A wall-hung voltage stabiliser needs its front and sides closed by a part that comes off forwards for service. x is from the centreline, z from the cover's lower edge, depth from the rear face of the chassis.
- Seats: two chassis flanks, whose inner faces run back and inward at 35° from x ±182.5, depth 30. M3 screws come through them 12.5 along, at z 46, 276, 506, 736 and 966.
- End plates, 1.5 thick and 360 wide, have their undersides at z 5 and 1,007. The cover must pass them, and rests on the upper one until it is screwed.
- Control panel: rim 106 x 137, centred at z 105.5, its back curved to R770 with the crown at depth 155.5. Its locating bosses span 97.7 x 128.7 where they pass the cover.
- Steel coil clamps, 136 across, reach depth 141 at z 615 and 850, and the bolts in their middle 142; don't touch them.
- No fixings in view from the front.
- Earth: a lead from the chassis is plugged to a tab on an M4 stud, which stands on the inside of the cover's left side (seen from the front) at depth 75, z 50.
- Quantity: 1,200 a year, for dry rooms.

The flanks want screws from behind, so the sides end in lips that turn inward by 35° and lie flat on them. Each lip is 18 wide and has five 4.2 holes for press-in M3 nuts; the front stays plain.

One sheet of 1 mm DC01 makes the whole cover, 1,012 high: punched on a turret, rolled to the bow, bent and powder-coated. The front takes the panel's own R770, so the rim lies on it without a gap. Bevels lead from the bow to the sides. At the edge of the coil clamps about 10 mm remains.

The earth stud, M4 x 10, is a separate piece and not in the program. It is welded on before the coat, with its thread and foot masked; without it a loose live lead could make the whole cover live.

The lips would hit the end plates on the way in. Notches let them pass; the upper one leaves 0.75 above its plate, so the cover rests there only that much too low and needs just a slight lift for the first screws.

The panel opening is 98.4 x 129.4, which gives the bosses about 0.35 on each side in bare metal and 0.27 under a powder coat of 0.08. An opening of 98 x 129 would leave only 0.07 under the coat, too little for the tolerances of moulding and punching, so some panels would jam. The rim still overlaps the edge by 3.8. Two shallow beads run up the front.

CAD program (OpenSCAD, mm):

```openscad
// Cover.

$fn = 96;
eps = 0.01;

WIDTH = 365;
HEIGHT = 1012;
COVER_T = 1;
// depths
COVER_REAR = 30;
SIDE_FRONT = 120;
CROWN = 155.5;
BEVEL_X = 151.5;
BOW_R = 770;
BOW_STEPS = 96;
FOLD_R = 4;
// the sides end in lips that turn inward
LIP_END_W = 12;
LIP_SLANT = 35;
BEAD_X = 33.5;
BEAD_FROM = 187;
BEAD_TO = 973;
BEAD_W = 6;
BEAD_DEEP = 1.5;
LIP_W = 18;
LIP_SCREW_AT = 12.5;
LIP_SCREW_ZS = [for (k = [0:4]) 46 + 230 * k];
// the lips pass the end plates with room, and ride on the upper one only
NOTCH_FROM = 2;
NOTCH_W = 12;
NOTCH_PLAY = 0.75;
PLATE_T = 1.5;
// their undersides
TOP_Z = HEIGHT - 3.5 - PLATE_T;
BOTTOM_Z = 5;
NOTCH_ZS = [BOTTOM_Z, TOP_Z + PLATE_T + NOTCH_PLAY - NOTCH_W / 2];
BEZEL_Z = 105.5;
BEZEL_T = 3.5;
// passes the panel's bosses with room for the powder coat
CUTOUT_W = 98.4;
CUTOUT_H = 129.4;
CLINCH_3 = 4.2;  // shank

// A frame parallel to the wall: x to the right, y up, z out of the wall.
module on_back(x, z, depth) {
    translate([x, -depth, z]) rotate([90, 0, 0]) children();
}

// How far the bow has fallen back from its crown at x.
function sag(x) = BOW_R - sqrt(pow(BOW_R, 2) - pow(x, 2));

// A point in the plan of the right lip, so far from its bend and so far out of its face.
function lip_point(along, out = 0) = [
    WIDTH / 2 - along * sin(LIP_SLANT) + out * cos(LIP_SLANT),
    along * cos(LIP_SLANT) - COVER_REAR + out * sin(LIP_SLANT)
];

// A frame on the outside of the cover's left (-1) or right (1) lip, so far from its bend: y up, z outward.
module on_lip(side, along, z = 0) {
    p = lip_point(along);
    translate([side * p.x, p.y, z])
        rotate([90, 0, 0])
            rotate([0, side * (90 + LIP_SLANT), 0])
                children();
}

// The cover's outline from above: bow, bevels, sides, and lips that run on to the back.
module cover_plan(inset = 0) {
    bow = [for (k = [0:BOW_STEPS])
        let (x = BEVEL_X * (2 * k / BOW_STEPS - 1)) [x, sag(x) - CROWN]];
    right = [
        [WIDTH / 2, -SIDE_FRONT],
        [WIDTH / 2, -COVER_REAR],
        [WIDTH / 2 - COVER_REAR * tan(LIP_SLANT), 0]
    ];
    left = [for (i = [2:-1:0]) [-right[i].x, right[i].y]];
    offset(r = FOLD_R + COVER_T - inset)
        offset(delta = -FOLD_R - COVER_T)
            polygon(concat(bow, right, left));
}

module bead() {
    reach = (BEAD_TO - BEAD_FROM - BEAD_W) / 2;
    hull()
        for (y = [-reach, reach])
            translate([0, y, -BEAD_DEEP])
                cylinder(h = BEAD_DEEP + 0.2, r1 = BEAD_W / 2 - BEAD_DEEP, r2 = BEAD_W / 2 + 0.2);
}

module beads(under = 0) {
    for (x = [-BEAD_X, BEAD_X])
        on_back(x, (BEAD_FROM + BEAD_TO) / 2, CROWN - sag(x))
            rotate([0, asin(x / BOW_R), 0])
                translate([0, 0, -under])
                    bead();
}

module sheet() {
    outer = lip_point(LIP_W, 50);
    inner = lip_point(LIP_W, -5);
    linear_extrude(height = HEIGHT)
        difference() {
            cover_plan();
            cover_plan(COVER_T);
            polygon([[-outer.x, outer.y], [-inner.x, inner.y], inner, outer]);
        }
}

module cover() {
    difference() {
        // Two beads, sunk from the front with walls at 45 degrees
        union() {
            sheet();
            beads(COVER_T);
        }
        beads();

        on_back(0, BEZEL_Z, CROWN)
            cube([CUTOUT_W, CUTOUT_H, 4 * BEZEL_T], center = true);

        // In the lips: holes for clinch nuts, and notches that pass the end plates
        for (side = [-1, 1]) {
            for (z = LIP_SCREW_ZS)
                on_lip(side, LIP_SCREW_AT, z)
                    translate([0, 0, -2 * COVER_T])
                        cylinder(h = 2 * COVER_T + eps, d = CLINCH_3);
            for (z = NOTCH_ZS)
                on_lip(side, LIP_W, z)
                    cube([2 * (LIP_W - NOTCH_FROM), NOTCH_W, 3 * COVER_T], center = true);
            on_lip(side, LIP_W, HEIGHT)
                cube([2 * (LIP_W - LIP_END_W), 2 * BOTTOM_Z, 3 * COVER_T], center = true);
        }
    }
}

cover();
```
